Inside a dry pressure tube with a 148 mm bore, an electronics chassis of about 3 kg is fixed to one end cap, and its free end needs support 478 mm further in. The chassis ends there in an upturned metal flange, 130 mm wide, from 20 mm below the tube's axis to 12 mm above, with two M5 threads 80 mm apart level with the axis. A leak probe measuring 24 × 8 × 6 mm, with one M3 screw 8 mm from its middle, must sit where water would gather first. The chassis slides in and out past anodised seal seats; four a year.

The support slides over sealing surfaces each time the housing is opened, so it has to be softer than they are. Acetal is, and it also insulates.

A disc of 147 mm leaves 0.5 mm all round: close enough to carry the chassis near the axis, loose enough not to jam. At 10 mm thick it gives the probe's M3 screw a full thread. The disc is a flat profile milled from sheet, with no second side to machine.

Two 5.5 mm holes take the chassis screws. The probe's thread is 65 mm below the axis and 8 mm to one side, which centres the probe at the bottom of the bore, with its middle 9 mm above the wall. Two openings of 64 × 30 mm, above and below the metal flange, lighten the disc and let air through as the chassis moves.

The model, in build123d:

```python
"""Main guide disc."""

import math
from functools import cache
from typing import NamedTuple
from build123d import *

class Housing(NamedTuple):
    d: float
    bore: float  # the seal seats, H8
    room: float  # between the seats
    ports: tuple
    anode: float  # off the blind cap's axis, downward


UPPER_PORTS = tuple((x, 25) for x in (-51, -17, 17, 51))
MAIN = Housing(200, 150, 148, (*UPPER_PORTS, (0, -40)), 50)
TRAY_SCREW_Y = 40
DISC_T, DISC_PLAY = 10, 1
LEAK_PROBE = (24, 8, 6)
LEAK_PROBE_IN = 9
PITCH = {3: 0.5, 4: 0.7, 5: 0.8, 6: 1, 8: 1.25, 10: 1.5, 12: 1.75, 16: 2}
CLEARANCE = {3: 3.4, 4: 4.5, 5: 5.5, 6: 6.6, 8: 9, 10: 11, 12: 13.5, 16: 17}
DRILL_POINT = 118
SIDES = (-1, 1)
UP = (0, 0, 1)
DOWN = (0, 0, -1)


class Drilling(NamedTuple):
    at: tuple
    along: tuple
    d: float
    depth: float
    through: bool = True
    pitch: float = 0  # tapped: d is the thread and depth its length
    reamed: bool = False
    countersink: float = 0


def clear(at, along, screw, depth):
    return Drilling(at, along, CLEARANCE[screw], depth)


def tapped(at, along, d, depth, through=False, pitch=0):
    return Drilling(at, along, d, depth, through, pitch or PITCH[d])


def seat(at, toward, across=None):
    """A place whose z axis points the way given by toward."""
    return Plane(origin=at, x_dir=across, z_dir=toward).location


def drill(holes):
    """Drills and taps the piece that is being built."""
    for kind in dict.fromkeys(h[2:] for h in holes):
        hole = Drilling(None, None, *kind)
        mouths = [seat(h.at, h.along) for h in holes if h[2:] == kind]
        core, deep = round(hole.d - hole.pitch, 1), hole.depth + 3 * hole.pitch
        outline = [(0, 0), (hole.d, 0)]
        if hole.countersink:
            outline = [(0, 0), (hole.countersink, 0), (hole.d, (hole.countersink - hole.d) / 2)]
        outline.append((hole.d, hole.depth))
        if hole.through:
            outline.append((0, hole.depth))
        else:
            outline += [(core, hole.depth), (core, deep)] * bool(hole.pitch)
            outline.append((0, deep + core / 2 / math.tan(math.radians(DRILL_POINT / 2))))
        with BuildPart(mode=Mode.PRIVATE) as bit:
            revolve(half_section(outline), Axis.Z)
        with Locations(*mouths):
            add(bit.part, mode=Mode.SUBTRACT)


def half_section(outline):
    """The sketch of a turned piece from its (diameter, z) corners."""
    with BuildSketch(Plane.XZ) as half:
        Polygon(*[(d / 2, z) for d, z in outline], align=None)
    return half.sketch


DISC_HOLES = [clear((s * TRAY_SCREW_Y, 0, DISC_T), DOWN, 5, DISC_T) for s in SIDES]
PROBE_SCREW_X = LEAK_PROBE[0] / 3


def disc_probe(housing):
    return tapped((PROBE_SCREW_X, housing.room / 2 - LEAK_PROBE_IN, 0), UP, 3, DISC_T, True)


def guide_disc(housing):
    """Carries the chassis's free end in the bore, and the leak probe at its lowest point.
    It is built with +y pointing down; the chassis's flange and the probe lie against the face at z = 0."""
    with BuildPart() as disc:
        with BuildSketch():
            Circle((housing.room - DISC_PLAY) / 2)
            with Locations(*[(0, s * TRAY_SCREW_Y) for s in SIDES]):
                SlotOverall(64, 30, mode=Mode.SUBTRACT)
        extrude(amount=DISC_T)
        drill([*DISC_HOLES, disc_probe(housing)])
    return disc.part


@cache
def make_main_guide_disc():
    return guide_disc(MAIN)


result = make_main_guide_disc()
```
